All sockets at the back of a laboratory instrument need one firm panel that takes the push and pull of plugs. It lies against the inside of a plastic wall 2.5 mm thick and closes the wall's window, which is 92 x 50 mm and centred on the panel; M3 x 5 screws come from outside at x ±50.5, y ±22 (mm, from the panel's middle, y up).

Board sockets stand behind it, 1.9 from the wall's inner face: DC at x ±38, y -15.9, for 5.5 mm plugs; USB-A at x 0 and 19, y -18.6, mouths 12 x 4.5; USB-B at x -19, y -16.8, mouth 8.4 x 7.8. The panel itself carries two M12 round sockets at (5, 10) and (28, 10), with 14 mm hexagon nuts, and a snap-in rocker switch at (-30, 10) with a 19 x 12.7 body. Acid fumes are usual. Volume: 2,000 a year.

Twelve openings and holes in a flat sheet are quickest by laser, with no tool to pay for. Stainless 304 stands most acid fumes unpainted. Those of hydrochloric acid stain it and pit it in time; 316 of the same thickness holds out longer, and is the sheet to order where that acid is in daily use.

The thickness is 1.5 mm. That leaves 0.4 mm to the board's sockets, and gives the M3 screws three threads, so no nuts are needed inside.

The plate is 110 x 60 mm, which puts 4.5 mm of metal between the corner screws' centres and the side edges. The switch gets 19.2 x 13 mm and the round sockets 12.2 mm, close fits because they are held here.

The board's sockets get openings with room round their mouths: 8 mm for DC, 14 x 6.5 for USB-A and 12 x 11 for USB-B. The narrowest web between two openings, at the USB-A sockets, is still 5 mm.

The model, in OpenSCAD:

```openscad
// Rear plate.

$fn = 96;

board_t = 1.6;
rear_plate = [110, 60];
rear_plate_z = 38;
rear_plate_t = 1.5;
rear_screws = [for (a = [-1, 1], b = [-1, 1]) [a * 50.5, b * 22]];
rear_screw_d = 3;
rocker_at = [-30, 10];
rocker_cut = [19.2, 13];
serial_at = [[5, 10], [28, 10]];
serial_d = 12;
main_z = 14;
dc_x = [-38, 38];
usb_b_x = -19;
usb_a_x = [0, 19];
// above the board
jack_axis = 6.5;
usb_a_axis = 3.8;
usb_b_axis = 5.6;

board = main_z + board_t - rear_plate_z;

module rounded_rect(size, r) {
    offset(r = r)
        square([size[0] - 2 * r, size[1] - 2 * r], center = true);
}

// A flat oblong with round corners and screw holes.
module plate(size, radius, holes, d) {
    difference() {
        rounded_rect(size, radius);
        for (p = holes)
            translate(p) circle(d = d);
    }
}

module connector_cuts() {
    for (x = dc_x)
        translate([x, board + jack_axis]) circle(r = 4);
    for (x = usb_a_x)
        translate([x, board + usb_a_axis]) rounded_rect([14, 6.5], 0.8);
    translate([usb_b_x, board + usb_b_axis]) rounded_rect([12, 11], 0.8);
    for (p = serial_at)
        translate(p) circle(r = serial_d / 2 + 0.1);
    translate(rocker_at) square(rocker_cut, center = true);
}

linear_extrude(height = rear_plate_t)
    difference() {
        plate(rear_plate, 3, rear_screws, rear_screw_d);
        connector_cuts();
    }
```
